Six shafts a year, each joining a small electric motor to its underwater propeller. All positions are from the motor end, in mm.

The motor's 5 mm shaft reaches in to 11 and carries a 2 × 10 slotted spring pin across it at 6. Two bearings, 8 × 19 × 6, sit side by side from 15 to 27; the shaft must be held in them both ways. A bore circlip holds their outer rings on the motor's side, from 14 to 15; its lugs leave a round of 11.9 free for the shaft. A seal lip for an 8 mm shaft runs between 30 and 37. The propeller's hub, bore 8.2, sits from 53 to 81 and is driven by a 3 × 16 slotted spring pin across the shaft at 56. The hub's slot for this pin is open towards the motor, and its floor rests on the pin. An M6 washer and lock nut hold it on; the end may reach 95.

Thrust is 23 N, ahead or astern. Torque is 0.22 N m, 0.45 at peak, at 3000 rpm. The inner end runs in oil, the outer end in fresh or sea water.

One end lives in sea water and the seal runs on the bare surface, so I choose 316 stainless, turned from bar and ground where bearings and seal sit. It's soft under a lip, though: about 200 HB, where seal makers ask for 45 HRC, some 420 HB. The lip will wear a track, sooner in sandy water, so feel for one at each change of seal, and replace the shaft if a fingernail catches. Strength isn't the issue: at the propeller pin's hole, 0.45 N m gives 450 / (π × 8³ / 16 − 3 × 8² / 6) = 6.6 MPa.

The motor end is a 10 mm collar with a 5.1 mm socket, 12 deep. A slot 9 deep takes the motor's cross pin, so that the two slide together and no thrust reaches the motor. It's 2.5 wide: outside its hole the spring pin opens towards its free 2.3 to 2.4 mm, and could jam in a slot of 2.1, cut to suit its nominal 2. The collar's shoulder at 15 mm stops the bearings one way. A 7.6 mm groove at 27 mm takes a circlip for the other. An undercut at the shoulder lets the inner ring seat squarely.

A 3 mm cross hole takes the propeller's pin. At 80 mm the shaft steps down, 1 mm inside the hub, so the nut clamps the hub and not the step. The M6 thread ends at 93 mm with a centre hole for grinding.

The part in CadQuery (millimetres):

```python
"""Propeller shaft, along z. Its motor end lies at z = 152: take 152 off z for positions from that end."""

import math
import cadquery as cq

LEAD_IN = 0.5
RELIEF_W = 2
BEARING_W = 6
BEARING_AT = 167
SHOULDER_AT = BEARING_AT + 2 * BEARING_W
SHAFT_CLIP = (7.6, 0.9, 0.8)  # DIN 471 8: groove, its width, ring thickness
SHAFT_D, SHAFT_FROM, SHAFT_STEP, SHAFT_END, SHAFT_THREAD, SHAFT_RELIEF = 8, 152, 232, 245, 6, 4.6
SHAFT_COLLAR, CENTRE_HOLE = 10, 2.5  # the bearings stop on the collar, which turns 0.95 clear of the bore circlip's lugs
THREAD_LEAD_IN = 0.7
SOCKET_D = 5.1
SOCKET_L = 12
DRIVE_SLOT = 2.5  # clears the motor's spring pin, whose ends open to as much as 2.4 outside their hole
DRIVE_SLOT_L = 9
PROP_PIN = 3
PROP_PIN_AT = 208


groove, width, _ = SHAFT_CLIP
grooves = [(groove, BEARING_AT), (groove, BEARING_AT + width), (SHAFT_D, BEARING_AT + width),  # an undercut at the collar, then the circlip's groove
           (SHAFT_D, SHOULDER_AT), (groove, SHOULDER_AT), (groove, SHOULDER_AT + width), (SHAFT_D, SHOULDER_AT + width)]

# the half section, from (diameter, z) corners
section = [
    (0, SHAFT_FROM + SOCKET_L),
    (SOCKET_D, SHAFT_FROM + SOCKET_L),
    (SOCKET_D, SHAFT_FROM),
    (SHAFT_COLLAR - 2 * LEAD_IN, SHAFT_FROM),
    (SHAFT_COLLAR, SHAFT_FROM + LEAD_IN),
    (SHAFT_COLLAR, BEARING_AT),
    *grooves,
    (SHAFT_D, SHAFT_STEP - LEAD_IN),
    (SHAFT_D - 2 * LEAD_IN, SHAFT_STEP),
    (SHAFT_RELIEF, SHAFT_STEP),
    (SHAFT_RELIEF, SHAFT_STEP + RELIEF_W),
    (SHAFT_THREAD, SHAFT_STEP + RELIEF_W),
    (SHAFT_THREAD, SHAFT_END - THREAD_LEAD_IN),
    (SHAFT_THREAD - 2 * THREAD_LEAD_IN, SHAFT_END),
    (CENTRE_HOLE, SHAFT_END),
    (0, SHAFT_END - CENTRE_HOLE / 2 / math.tan(math.radians(30))),
]
shaft = (
    cq.Workplane("XZ")
    .polyline([(d / 2, z) for d, z in section])
    .close()
    .revolve(360, (0, 0, 0), (0, 1, 0))
)

drive_slot = (
    cq.Workplane("XY", origin=(0, 0, SHAFT_FROM))
    .box(2 * SHAFT_D, DRIVE_SLOT, DRIVE_SLOT_L, centered=(True, True, False))
)
prop_pin = (
    cq.Workplane("YZ", origin=(0, 0, PROP_PIN_AT))
    .circle(PROP_PIN / 2)
    .extrude(SHAFT_D, both=True)
)

result = shaft.cut(drive_slot).cut(prop_pin)
```
